Behind the grip of a spray gun, a pull-plate draws the air valve open by its stem. Design the piece on the stem's end that the plate pulls against.

Measure from the shoulder on the stem. Ahead of it the stem is 4.9 mm across, and behind it is an M4 thread 6.5 mm long. The plate is hardened steel, 2 mm thick, with a 5.3 mm hole round the stem, and its rear face is level with the shoulder at rest. It pulls backward with up to 30 N on every stroke and may shift a little on the stem. A spanner holds the stem on flats ahead of the plate while your piece is tightened. A 13 mm knob has its axis 18 mm above the stem.

The painter's hand rests close behind, so nothing sharp may face it. Expect paint mist and thinner. 20,000 a year.

The piece is a closed nut, so the end of the thread never meets the hand. The hole is tapped M4 for 7.6 mm, deeper than the 6.5 mm stud. The nut therefore tightens on the stem's shoulder and not on the thread's end, and the plate stays free.

The front 4 mm is round, 7.7 mm across, with a chamfered face 7.1 mm wide. Against the plate's 5.3 mm hole that leaves a ring of 17.5 mm², so 30 N gives under 2 MPa. The round part also holds the spanner 4 mm off the plate.

Behind it an 8 mm hexagon, 7.5 mm long, takes a standard spanner and stays well clear of the knob above. Its corners are chamfered at both ends. I turn it from free-cutting brass hexagon bar, tap it blind and nickel plate it, for a smooth face to the plate and to the hand.

The part in FreeCAD (millimetres):

```python
"""Stem nut."""

from math import cos, radians, sin, tan
import FreeCAD as App
import Part
from FreeCAD import Vector

STOCK = 1
POINT = tan(radians(31))  # a twist drill's, for each mm of radius
M4 = (4, 0.7)


def corners(flats, z0, z1):
    """The round that chamfers a hexagon's corners."""
    return [(flats - 0.3, z0), (1.16 * flats, z0 + 0.06 * flats), (1.16 * flats, z1 - 0.06 * flats), (flats - 0.3, z1)]


STEM_NUT_FLATS, STEM_NUT_TAP, STEM_NUT_DRILL = 8, (M4, 7.6), (3.3, 9)
STEM_NUT = [(7.1, 0), (7.7, 0.3), *corners(STEM_NUT_FLATS, 4, 11.5)]


def turned(outline):
    points = [(0, outline[0][1]), *[(d / 2, z) for d, z in outline if d], (0, outline[-1][1])]
    wire = Part.makePolygon([Vector(r, 0, z) for r, z in points + points[:1]])
    return Part.Face(wire).revolve(Vector(0, 0, 0), Vector(0, 0, 1), 360)


def hex_bar(flats, z0=-50, z1=50):
    r = flats / cos(radians(30)) / 2
    points = [Vector(r * cos(radians(a)), r * sin(radians(a)), z0) for a in range(0, 360, 60)]
    return Part.Face(Part.makePolygon(points + points[:1])).extrude(Vector(0, 0, z1 - z0))


(thread, tap_depth), (drill, drill_depth) = STEM_NUT_TAP, STEM_NUT_DRILL
bore = turned([
    (thread[0], -STOCK),
    (thread[0], tap_depth),
    (drill, tap_depth),
    (drill, drill_depth),
    (0, drill_depth + POINT * drill / 2),
])

result = turned(STEM_NUT).common(hex_bar(STEM_NUT_FLATS)).cut(bore)
Part.show(result)
```
